- Guides a flat three-core lead out through the end wall of a small servo case, and holds it.
- Lead: three 1.0 mm cores side by side, 3 x 1 mm.
- Datum: outer face of the wall. The wall is 1.0 mm thick and split by a seam.
- Opening in the wall: 4.1 mm wide at top and bottom, up to 4.5 mm at the seam, 1.7 mm high once the case is shut.
- Room: 2 mm outside the face, in a chassis notch 6 mm wide; a circuit board's edge lies 3 mm inside the face.
- A 10 N tug must not reach the solder joints behind it.
- It is threaded onto the lead from the inner end, before that end is soldered, then laid into the open half of the wall.
- Dust and grit; 200,000 a year.

The wall closes on this part, so a soft material can do the gripping without a clip or glue. It is moulded in TPE, with a slide for the lead's slot.

The body is 2.0 mm high in a 1.7 mm opening. Shutting the case squeezes it by 15%, and with it the lead in its 3 x 1 mm slot. Whether that friction holds 10 N must be tested.

A tug can't pull the collar itself out easily. Its neck is 4.1 mm wide, and the flanges on both sides of the wall are 4.9 mm. The gap between them is 1.1 mm for the 1.0 mm wall, and 0.3 mm chamfers on the inner flange help it drop in.

It stands out 1.1 mm and ends 1.9 mm inside the face, clear of the board.

The model, in CadQuery:

```python
"""Lead collar. x = 0 is the case's end face; its flanges straddle the wall, and the wall's two halves pinch its neck."""

from math import isclose
import cadquery as cq

BLEND_R = 0.15
WALL = 1.0
LEAD_IN = 0.3
SLIP_PLAY = 0.1
CORE_D = 1.0
COLLAR_W, COLLAR_H, COLLAR_PROUD = 4.9, 2.0, 1.1
COLLAR_NECK = 4.1
COLLAR_FLANGE = 0.8

inside = WALL + SLIP_PLAY
notches = (
    cq.Workplane("XY")
    .pushPoints([(inside / 2, side * COLLAR_W / 2) for side in (-1, 1)])
    .box(inside, COLLAR_W - COLLAR_NECK, COLLAR_H)
)
slot = cq.Workplane("YZ").slot2D(3 * CORE_D, CORE_D).extrude(COLLAR_W, both=True)

collar = (
    cq.Workplane("XY", origin=(-COLLAR_PROUD, 0, 0))
    .box(COLLAR_PROUD + inside + COLLAR_FLANGE, COLLAR_W, COLLAR_H, centered=(False, True, True))
    .faces("<X")
    .edges()
    .fillet(BLEND_R)
    .cut(notches)
    .edges("|Y")
    .filter(lambda edge: isclose(edge.Center().x, inside, abs_tol=1e-6))
    .chamfer(LEAD_IN)  # lead-in for the walls
    .cut(slot)
)

result = collar
```
